A slipping clutch in a dancing toy drives this shaft, and the shaft drives a crank at each end. Torque reaches 53 mN m before the clutch lets go. Along the shaft, from the toy's middle plane and positive to the left: the acetal clutch disc has a 3.14 mm bore from 0 to 7.6 mm, is fitted from the right and is pushed left by a 5.8 N spring. The acetal cranks sit from ±11 mm outward in blind bores that end at ±18.5 mm. These bores are 2.94 mm across, with a flat 1.0 mm from the centre. Seen from the left end, the right crank's flat must stand 90° anticlockwise from the left one's. A gear's teeth pass 2.25 mm from the centre line between 8.4 and 10.4 mm. We build 200,000 toys a year.

Everything is pressed on, so the diameters step up in the order of assembly. The clutch disc slides freely over 3.0 mm, grips on a knurled 3.2 mm seat and stops at a collar that starts at 7.6 mm. That collar also takes the spring's 5.8 N. At 3.8 mm across it clears the passing gear by 0.35 mm, so it could not be much larger.

A round press fit would leave the cranks' timing to a fixture. A flat on each end, starting at 11 mm, sets the angle from the first moment of pressing and allows one position only. It also carries torque: if one crank took all 53 N mm, the flat would push with about 71 N on half its width, roughly 9 MPa on the acetal on average and 17 MPa at the flat's edge. Shear in the steel, where the flat weakens it, is near 15 MPa.

The shaft is headed from C10C wire, which upsets the collar without cutting the whole length down from 3.8 mm.

CAD program (build123d, mm):

```python
"""Crank shaft. The clutch disc is pressed up to the collar, and each crank to the end of its flat."""

import math
from build123d import *

def sin(degrees):
    return math.sin(math.radians(degrees))


def cos(degrees):
    return math.cos(math.radians(degrees))


def tan(degrees):
    return math.tan(math.radians(degrees))


LEFT = 1
RIGHT = -1
SIDES = (LEFT, RIGHT)
SHAFT_D, SHAFT_HALF, SHAFT_FLAT, SHAFT_SEAT_D, SHAFT_COLLAR_D = 3, 18.3, 1, 3.2, 3.8     # a flat at each end clocks the crank from the start of its press
JOURNAL_END = 11
CRANK_PHASE = 90
CLUTCH_X = (5.1, 7.6)


def spot(axis, u, v, w):
    """The point (u, v) of a sketch that lies at w on the axis: x takes (y, z), y takes (x, z), z takes (x, y)."""
    return Vector(*{"x": (w, u, v), "y": (u, w, v), "z": (u, v, w)}[axis])


def contour(points, axis, at, grow=0.0):
    """The edges round corners (u, v) or (u, v, radius), moved outward by grow."""
    flat = [Vector(p[0], p[1]) for p in points]
    sense = 1 if sum(a.cross(b).Z for a, b in zip(flat, flat[1:] + flat[:1])) > 0 else -1
    place, corners = lambda p: spot(axis, p.X, p.Y, at), []
    for k, p in enumerate(flat):
        a, b = (p - flat[k - 1]).normalized(), (flat[(k + 1) % len(flat)] - p).normalized()
        p += Vector(a.Y + b.Y, -a.X - b.X) * (sense * grow / (1 + a.dot(b)))
        turn = math.atan2(a.cross(b).Z, a.dot(b))
        if len(points[k]) > 2:
            radius = max(points[k][2] + grow * math.copysign(1, turn * sense), 0.1)
            leg, rise = radius * math.tan(abs(turn) / 2), radius * (1 / math.cos(turn / 2) - 1)
            corners.append([place(q) for q in (p - a * leg, p + (b - a).normalized() * rise, p + b * leg)])
        else:
            corners.append([place(p)])
    edges = []
    for this, following in zip(corners, corners[1:] + corners[:1]):
        edges += [Edge.make_three_point_arc(*this)] if len(this) > 1 else []
        edges.append(Edge.make_line(this[-1], following[0]))
    return edges


def outline(points, axis, at, grow=0.0):
    return Wire(contour(points, axis, at, grow))


def prism(points, axis, start, end, draft=0.0, grow=0.0):
    """The outline drawn out from start to end, narrowing by the draft angle."""
    first = outline(points, axis, start, grow)
    if not draft:
        return Solid.extrude(Face(first), spot(axis, 0, 0, end - start))
    return Solid.make_loft([first, outline(points, axis, end, grow - abs(end - start) * tan(draft))], ruled=True)


def polar(radius, angle, centre=(0, 0)):
    return centre[0] + radius * cos(angle), centre[1] + radius * sin(angle)


def put(*shapes):
    add([s for shape in shapes for s in shape.solids()], clean=False)


def cut(*shapes):
    add([s for shape in shapes for s in shape.solids()], mode=Mode.SUBTRACT, clean=False)


SHAFT_PROFILE = [(0, -SHAFT_HALF), (SHAFT_D / 2 - 0.3, -SHAFT_HALF), (SHAFT_D / 2, 0.5 - SHAFT_HALF), (SHAFT_D / 2, -0.3), (SHAFT_SEAT_D / 2, 0), (SHAFT_SEAT_D / 2, CLUTCH_X[1]),
                 (SHAFT_COLLAR_D / 2, CLUTCH_X[1]), (SHAFT_COLLAR_D / 2, JOURNAL_END), (SHAFT_D / 2, JOURNAL_END), (SHAFT_D / 2, SHAFT_HALF - 0.5), (SHAFT_D / 2 - 0.3, SHAFT_HALF), (0, SHAFT_HALF)]
FLAT_WAYS = {LEFT: 180, RIGHT: 180 + CRANK_PHASE}                      # each flat faces away from its crank pin


def beside_flat(way, grow=0.0):
    """The outline of what a flat that faces that way takes off the shaft."""
    return [polar(across, way + 90, polar(out, way)) for out, across in ((SHAFT_FLAT + grow, -3), (3, -3), (3, 3), (SHAFT_FLAT + grow, 3))]


def spindle(profile):
    """A solid of revolution about z, from a profile of (radius, z)."""
    with BuildPart() as piece:
        with BuildSketch(Plane.XZ):
            add(Face(outline(profile, "z", 0)))
        revolve(axis=Axis.Z)
    return piece.part


with BuildPart() as shaft:
    put(spindle(SHAFT_PROFILE))
    cut(*(prism(beside_flat(FLAT_WAYS[s]), "z", s * JOURNAL_END, s * (SHAFT_HALF + 1)) for s in SIDES))

result = shaft.part
```
